In a robot's claw one servo moves both fingers. This part takes its torque, swings one finger, and drives the opposite crank. Datum: the servo's axis.
- Servo disc: 20 mm across, M3 threads on a 14 mm circle, with a centre screw that should stay reachable.
- Finger pivot: 31 mm from the axis, on a fixed bush 4.45 mm in diameter and 3.2 mm long.
- Opposite crank: its axis is 28.5 mm to the side, and it turns equally the other way. It has teeth of a 19-tooth wheel, module 1.5, 20 degrees, with a gap on the line of centres when both arms point straight ahead.
- Swing: from 1 degree inward of straight ahead to 66 outward.
- The servo stalls at 1.08 N m, half of which goes to the opposite crank.
- Black finish. 2,000 a year.

Arm and gear can be one flat plate, which saves a joint that could slip. I laser-cut it, teeth included, from 3 mm 5052-H32. The plate then has 0.1 mm of play on each side along its 3.2 mm bush. The finger's eye is reamed to 4.5 mm.

The swing of 67 degrees is about three and a half tooth pitches. Seven teeth cover it with about one pitch to spare at one end and one and a half at the other, and one stands on the line of centres when the arm points ahead. The tooth force is 0.54 / 0.01425 = 38 N, which gives about 38 / (3 x 1.5 x 0.3) = 28 MPa at the root.

The teeth are thinned for 0.25 mm of backlash. Powder, at 0.06 mm on every flank, would use up nearly all of it, so the plate is anodised black.

Two screws hold it to the disc, in line with the arm. An 8 mm hole between them leaves the servo's centre screw within reach.

CAD program (build123d, mm):

```python
"""Driven crank."""

from math import acos, cos, degrees, pi, radians, sin, tan
from build123d import *

CENTRE_HOLE = 8
BOLT_R = 7
M3_CLEAR = 3.2
PLATE = 3
PIVOT_D = 4.5  # the finger's eye, reamed
MODULE, TEETH, SECTOR_TEETH, PRESSURE_ANGLE, BACKLASH = 1.5, 19, 7, 20, 0.25
CRANK_Y = MODULE * TEETH / 2
CRANK_L, CRANK_ROOT_W, CRANK_END_R = 31, 11, 4.5


def polar(radius, angle):
    return radius * cos(radians(angle)), radius * sin(radians(angle))


def ring(x=0, y=0):
    """The four screw places of a pattern."""
    return [(x + BOLT_R, y), (x, y + BOLT_R), (x - BOLT_R, y), (x, y - BOLT_R)]


PAIR_X = ring()[::2]
EYES = [(0, 0, PIVOT_D), (CRANK_L, 0, PIVOT_D)]


def circles(holes):
    with BuildSketch() as sketch:
        for x, y, d in holes:
            with Locations((x, y)):
                Circle(d / 2)
    return sketch.sketch


def tooth():
    """One involute tooth on the x axis; each flank is an arc through three points of the involute."""
    pitch, root, tip = CRANK_Y, CRANK_Y - 1.25 * MODULE, CRANK_Y + MODULE
    base = pitch * cos(radians(PRESSURE_ANGLE))

    def flank(r, side):
        roll = [tan(a) - a for a in (acos(base / pitch), acos(min(base / r, 1)))]
        return polar(r, side * degrees((pi * MODULE - BACKLASH) / (4 * pitch) + roll[0] - roll[1]))

    with BuildSketch() as sketch:
        with BuildLine():
            for side in (1, -1):
                Line((0, 0), flank(base, side))
                ThreePointArc(flank(base, side), flank(pitch + MODULE / 5, side), flank(tip, side))
            Line(flank(tip, 1), flank(tip, -1))
        make_face()
    return sketch.sketch, root


def crank_outline(first, way):
    """A crank along x with a sector of teeth, from the angle first onward."""
    one, root = tooth()
    with BuildSketch() as sketch:
        Circle(root)
        Polygon((0, -CRANK_ROOT_W / 2), (CRANK_L, -CRANK_END_R), (CRANK_L, CRANK_END_R), (0, CRANK_ROOT_W / 2), align=None)
        with Locations((CRANK_L, 0)):
            Circle(CRANK_END_R)
        for k in range(SECTOR_TEETH):
            add(one, rotation=way * (first + k * 360 / TEETH))
    return sketch.sketch


with BuildPart() as crank:
    extrude(crank_outline(90 - 360 / TEETH, 1), PLATE, dir=(0, 0, 1))
    extrude(circles([(0, 0, CENTRE_HOLE), EYES[1], *[(x, y, M3_CLEAR) for x, y in PAIR_X]]), PLATE, mode=Mode.SUBTRACT)

result = crank.part
```
